- Forms the floor of the grease space under a robot's waist reducer, above two ball bearings.
- Datum: the base's mounting face for the reducer; plus is up.
- Base: a recess of 92.6 diameter, 2 deep.
- Upper bearing: outer ring 47 across, top at −1. Its height may stray by 0.17, and it must not be squeezed.
- Hollow shaft: a ground land of 40, from +2 to +17, turning at up to 3,800 rpm. A 40 x 50 x 4 lip seal must run on it, true to the bearing.
- Reducer: lies on the datum with an O-ring of 1.5 cord in a groove from 86.5 to 90.5 diameter. Inside, a space of 64 diameter is free up to +17.
- Grease stands on this part for years.
- One per robot, 1,500 robots a year.

Grease can leave along the shaft or under the reducer, and this one ring stops both. Its disc is 92 mm across, so the reducer's O-ring lands on it and also presses it down. The disc's top lies 0.05 mm below the mounting face, which keeps the reducer seated on the base and not on the keeper.

A hub of 56 mm rises to +4.5 and holds the lip seal in a 50 mm bore, with 3 mm of wall round it.

The seal must run true to the shaft, so the keeper is centred on the bearing's outer ring by a 47.04 mm bore on its underside. The step above that ring lies 0.2 mm clear. That is more than the 0.17 mm the stack can stray, so the bearing is never clamped.

I turn it from 6061-T6 and anodise it. Hub, sealing face, seal bore and the 47.04 mm bore are cut in one chucking, the last with a hooked tool through the 44 mm opening between the two bores, so the seal sits true to the bearing. Only then is the ring parted off.

The part in CadQuery (millimetres):

```python
"""Waist keeper."""

import cadquery as cq

PLAY = 0.04
B6807_OUTER = 47
KEEPER = (92, 2)
LOWER_SEAL, KEEPER_HUB, KEEPER_FLOAT = (40, 50), (56, 4.5), 0.05  # the lip seal under J1's grease, shaft and bore; the hub that holds it
KEEPER_ROOM = 0.2  # over J1's two bearings, whose widths and seat stray by 0.17 at most
SEAL_WIDTH = 4
EDGE = 0.3


def waist_keeper():
    """The floor of J1's grease room: it is centred on the upper bearing, holds the lower lip seal, and is pressed down by the flexspline's O-ring"""
    (diameter, sunk), (hub, top) = KEEPER, KEEPER_HUB
    rim, hub = diameter / 2, hub / 2
    seat, seat_end = (B6807_OUTER + PLAY) / 2, KEEPER_ROOM - 1
    lip, lip_end = (B6807_OUTER - 3) / 2, top - SEAL_WIDTH
    seal = LOWER_SEAL[1] / 2

    # points (radius, z), every outer corner chamfered
    outside = [
        (rim - EDGE, -sunk),
        (rim, -sunk + EDGE),
        (rim, -KEEPER_FLOAT - EDGE),
        (rim - EDGE, -KEEPER_FLOAT),
        (hub, -KEEPER_FLOAT),
        (hub, top - EDGE),
        (hub - EDGE, top),
    ]
    inside = [
        (seat + EDGE, -sunk),
        (seat, -sunk + EDGE),
        (seat, seat_end),
        (lip + EDGE, seat_end),
        (lip, seat_end + EDGE),
        (lip, lip_end - EDGE),
        (lip + EDGE, lip_end),
        (seal, lip_end),
        (seal, top - EDGE),
        (seal + EDGE, top),
    ]
    return (
        cq.Workplane("XZ")
        .polyline(outside + inside[::-1])
        .close()
        .revolve(360, (0, 0, 0), (0, 1, 0))
    )


result = waist_keeper()
```
